We need the pull handle for a brush cutter's starter. It hangs on a 3 mm polyester rope, held by a knot about 7 mm across, and a gloved hand pulls it with three fingers, the rope running between the first and the second.

Its datum is the flat face that meets the housing. There it comes to rest on a steel eyelet: a round head 14 mm across, ending in a 45° cone 1.2 mm high that should centre the handle. The plastic sleeve behind the eyelet is 15.5 mm across and should be covered. The rope holds the handle home with only 3.5 N, so it must seat easily.

Each start takes up to 200 N, and one snatch of 500 N must not break it. It gets wet, oily and dirty, and it must not slip in the hand. Yearly quantity: 200,000.

Three fingers, split one and two by the rope, give a T with one short and one long arm, about 80 mm wide and 13 mm thick. I mould it in PA6-GF30, parted in its flat plane, which is strong and stands oil.

A solid grip would sink and cool slowly, so it is hollow from the back, 8 mm wide. A floor of 3 mm, measured along the rope, stays on the finger side, where a pull puts the arms in tension; the sunken panels take 0.5 mm of it, which leaves 2.2 to 2.5 mm square to the surface along its middle. At the hollow's two long edges the panels' 4 mm rounding thins it to about 1.2 mm. One finger's third of 500 N, 167 N on 20 mm of this 8 mm wide floor, bends it there at about 23 MPa; moist PA6-GF30 bears about 100 MPa. A 3 mm wall in the stem holds the knot: 500 N on the ring between the 7 mm knot and the 3.5 mm hole is 17 MPa. One slide forms the hollow, another the rope's passage up the stem.

The collar is 20.5 mm across and covers the sleeve. Its mouth is countersunk to 14 mm at 45°, so the eyelet's cone centres the handle even at 3.5 N.

Sunken panels with small raised pips give grip when wet. The edges under the fingers are rounded.

The part in CadQuery (millimetres):

```python
"""Handle."""

import math
import cadquery as cq

DRAFT = 1
SLEEVE_EDGE_R = 1
NECK_D = 14
CONE_L = 1.2
ROPE_D = 3
KNOT_D = 7
GRIP_T, GRIP_EDGE_R, STEM_W, CROWN, ARM_TIP_R = 13, 1.8, 12, 48.5, 2.2
COLLAR_D, COLLAR_L, COLLAR_EDGE_R, COLLAR_SLOPE = 20.5, 9, 2.5, 0.5
ARMS = [dict(fingers=[(34, -4.2), (30.5, -18), (26, -27)], crotch=7, back=(31.5, -31.5),
             panel=[(25, -9, 0), (30, -4.3, 2), (44, -6.5, 6.5), (42, -16.5, 9), (31.5, -27, 2), (23.5, -17, 0)]),
        dict(fingers=[(35, 4.2), (32, 25.5), (24.5, 50.5)], crotch=8, back=(34.5, 47.5),
             panel=[(25, 10, 0), (30.5, 4.8, 2), (45.5, 6, 8.5), (40.5, 27, 60), (32.5, 44.5, 2), (21, 44.5, 0)])]
PANEL_DEPTH, PANEL_R, CROWN_NOTCH_W, CROWN_NOTCH_DEPTH = 1, 4, 15.5, 3.3
GRAIN_PITCH, GRAIN_D, GRAIN_H = 1.6, 0.6, 0.2
HOLLOW_W, HOLLOW_ENDS, HOLLOW_FLOOR = 8, (-26.5, 44.5), 3
KNOT_SEAT, PASSAGE_D, STEM_CORE, COLLAR_CUP_D, COLLAR_CUP_L = 32, 3.5, [(7, 8), (4, 7)], 12, 6


def lean(height):
    return height * math.tan(math.radians(DRAFT))


def drafted(outline, height):
    """A solid from the outline up (or down) to the height, narrowing on the way."""
    end = outline.offset2D(-lean(abs(height)), "intersection")[0].moved(cq.Location(cq.Vector(0, 0, height)))
    return cq.Solid.makeLoft([outline, end])


def round_corner(face, point, radius):
    corner = min(face.Vertices(), key=lambda v: (v.Center() - cq.Vector(*point)).Length)
    return face.fillet2D(radius, [corner])


def polygon_face(points):
    return cq.Face.makeFromWires(cq.Wire.makePolygon([cq.Vector(*p) for p in points], close=True))


def rounded_rectangle(width, height, radius):
    face = cq.Face.makePlane(height, width)
    return face.fillet2D(radius, face.Vertices()).outerWire()


def finger_side(arm):
    """The stem's side and the arm's finger side, as two edges."""
    stem = cq.Vector(COLLAR_L - COLLAR_EDGE_R, math.copysign(STEM_W / 2, arm["back"][1]))
    fingers = [cq.Vector(*p) for p in arm["fingers"]]
    return [cq.Edge.makeLine(stem, fingers[0]), cq.Edge.makeThreePointArc(*fingers)]


def arm_block(arm, inset, half, edge_r):
    """All that lies behind an arm's finger side, half a handle thick, rounded where the fingers bear."""
    tip, far = cq.Vector(*arm["fingers"][-1]), -math.copysign(STEM_W, arm["back"][1])
    side = finger_side(arm)
    stem, corner = side[0].startPoint(), cq.Vector(2 * CROWN, 2 * tip.y)
    rest = cq.Wire.makePolygon([tip, corner, cq.Vector(corner.x, far), cq.Vector(stem.x, far), stem])
    plan = cq.Face.makeFromWires(cq.Wire.assembleEdges(side + rest.Edges()))
    plan = round_corner(plan, arm["fingers"][0], arm["crotch"])

    # points along the crotch's arc, then the fingers' arc, each with its direction into the block
    arcs = sorted((e for e in plan.Edges() if e.geomType() == "CIRCLE"), key=lambda e: e.radius())
    points = []
    for arc in arcs:
        center = arc.arcCenter()
        for p in sorted((arc.positionAt(t) for t in (0, 0.5, 1)), key=lambda p: abs(p.y)):
            points.append((p, (p - center).normalized()))
    points.insert(0, (stem, points[0][1]))

    def outline(amount):
        start, crotch_start, crotch_mid, crotch_end, _, fingers_mid, end = (p + inward * amount for p, inward in points)
        beyond = end + (corner - tip)
        back = cq.Wire.makePolygon([end, beyond, cq.Vector(beyond.x, far), cq.Vector(start.x, far), start])
        return cq.Wire.assembleEdges([
            cq.Edge.makeLine(start, crotch_start),
            cq.Edge.makeThreePointArc(crotch_start, crotch_mid, crotch_end),
            cq.Edge.makeThreePointArc(crotch_end, fingers_mid, end),
            *back.Edges(),
        ])

    top = outline(inset + lean(half)).moved(cq.Location(cq.Vector(0, 0, half)))
    block = cq.Solid.makeLoft([outline(inset), top])
    return cq.Workplane(obj=block).faces(">Z").edges("not %LINE").fillet(edge_r)


def grain_points(panel, pad):
    """The tops of the pips: a staggered grid inside the panel, wherever its pad faces upward."""
    up = cq.Vector(0, 0, GRIP_T)
    field = cq.Solid.extrudeLinear(cq.Face.makeFromWires(panel.outerWire().offset2D(-2 * GRAIN_D)[0]), up)
    count = round(CROWN / GRAIN_PITCH)
    grid = [cq.Vector(i + j % 2 / 2, j) * GRAIN_PITCH for i in range(count) for j in range(-count, count)]
    rays = [cq.Edge.makeLine(p, p + up) for p in grid if field.isInside(p + up * 0.5)]
    hits = cq.Compound.makeCompound(rays).intersect(pad.val()).Vertices()
    # the pad's rounded edge is steeper than 45 degrees below this height
    lowest = GRIP_T / 2 - PANEL_DEPTH - PANEL_R * (1 - math.cos(math.pi / 4))
    return [(v.X, v.Y, v.Z + GRAIN_H) for v in hits if v.Z > lowest]


half = GRIP_T / 2

# hollow
short, long = ([(x + HOLLOW_FLOOR, y) for x, y in arm["fingers"]] for arm in ARMS)
behind_fingers = (
    cq.Workplane("XY")
    .moveTo(*short[2])
    .threePointArc(short[1], short[0])
    .lineTo(*long[0])
    .threePointArc(long[1], long[2])
    .lineTo(2 * CROWN, long[2][1])
    .lineTo(2 * CROWN, short[2][1])
    .close()
    .extrude(half, both=True)
)
knot_seat = (
    cq.Workplane("XY")
    .polyline([(KNOT_SEAT, KNOT_D / 2), (KNOT_SEAT, -KNOT_D / 2), (KNOT_SEAT + KNOT_D, -KNOT_D), (KNOT_SEAT + KNOT_D, KNOT_D)])
    .close()
    .extrude(half, both=True)
)
opening = drafted(rounded_rectangle(HOLLOW_ENDS[1] - HOLLOW_ENDS[0], HOLLOW_W, HOLLOW_W / 3), -CROWN / 2)
opening = opening.moved(cq.Location(cq.Plane.named("YZ", (CROWN, sum(HOLLOW_ENDS) / 2, 0))))
hollow = cq.Workplane(obj=opening).intersect(behind_fingers.union(knot_seat))

# upper half of stem and arms
sides = [finger_side(arm) for arm in ARMS]
edges = [cq.Edge.makeLine(*(side[0].startPoint() for side in sides))]
for arm, side in zip(ARMS, sides):
    back = cq.Vector(*arm["back"])
    edges += side
    edges.append(cq.Edge.makeLine(cq.Vector(*arm["fingers"][-1]), back))
    edges.append(cq.Edge.makeTangentArc(cq.Vector(CROWN, 0), cq.Vector(0, back.y), back))
plan = cq.Face.makeFromWires(cq.Wire.assembleEdges(edges))
for arm in ARMS:
    for point, radius in ((arm["fingers"][0], arm["crotch"]), (arm["fingers"][-1], ARM_TIP_R), (arm["back"], ARM_TIP_R)):
        plan = round_corner(plan, point, radius)
handle = cq.Workplane(obj=drafted(plan.outerWire(), half)).faces(">Z").edges("not <X").fillet(GRIP_EDGE_R)

# sunken, grained panels
pip = cq.Solid.makeCone(GRAIN_D, GRAIN_D / 2, PANEL_DEPTH, cq.Vector(0, 0, -PANEL_DEPTH))
for arm in ARMS:
    pad = arm_block(arm, PANEL_DEPTH / 2, half - PANEL_DEPTH, PANEL_R)
    panel = polygon_face([p[:2] for p in arm["panel"]])
    for *point, radius in arm["panel"][1:-1]:
        panel = round_corner(panel, point, radius)
    skin = cq.Workplane(obj=drafted(panel.outerWire(), -GRIP_T)).translate((0, 0, GRIP_T)).cut(pad)
    pips = cq.Workplane("XY").pushPoints(grain_points(panel, pad)).eachpoint(lambda place: pip.moved(place))
    handle = handle.cut(skin).union(pips)
handle = handle.union(handle.mirror("XY"))

# collar
collar = polygon_face([(0, 0), (COLLAR_L + COLLAR_SLOPE, 0), (COLLAR_L - COLLAR_SLOPE, COLLAR_D / 2), (0, COLLAR_D / 2)])
collar = round_corner(collar, (COLLAR_L, COLLAR_D / 2), COLLAR_EDGE_R)
collar = round_corner(collar, (0, COLLAR_D / 2), SLEEVE_EDGE_R)
handle = handle.union(
    cq.Workplane("XY").add(collar.outerWire()).toPending().revolve(360, (0, 0, 0), (1, 0, 0))
)

# hollow back, its notch, and the rope's passage from the collar's cup, countersunk for the eyelet's cone, to the knot's seat
notch = (
    cq.Workplane("XY")
    .polyline([
        (CROWN, -CROWN_NOTCH_W / 2),
        (CROWN, CROWN_NOTCH_W / 2),
        (CROWN - CROWN_NOTCH_DEPTH, CROWN_NOTCH_W / 2 - CROWN_NOTCH_DEPTH),
        (CROWN - CROWN_NOTCH_DEPTH, CROWN_NOTCH_DEPTH - CROWN_NOTCH_W / 2),
    ])
    .close()
    .extrude(half, both=True)
)
origin, along = cq.Vector(0, 0, 0), cq.Vector(1, 0, 0)
cup = cq.Solid.makeCone(COLLAR_CUP_D / 2, COLLAR_CUP_D / 2 - lean(COLLAR_CUP_L), COLLAR_CUP_L, origin, along)
countersink = cq.Solid.makeCone(NECK_D / 2, NECK_D / 2 - CONE_L, CONE_L, origin, along)
stem_core = cq.Solid.makeLoft([
    rounded_rectangle(*size, ROPE_D / 2).moved(cq.Location(cq.Plane.named("YZ", (x, 0, 0))))
    for x, size in zip((COLLAR_CUP_L, KNOT_SEAT - HOLLOW_FLOOR), STEM_CORE)
])
passage = cq.Workplane("YZ", origin=(KNOT_SEAT, 0, 0)).circle(PASSAGE_D / 2).extrude(-2 * HOLLOW_FLOOR)

result = handle.cut(hollow).cut(notch).cut(cup).cut(countersink).cut(stem_core).cut(passage)
```
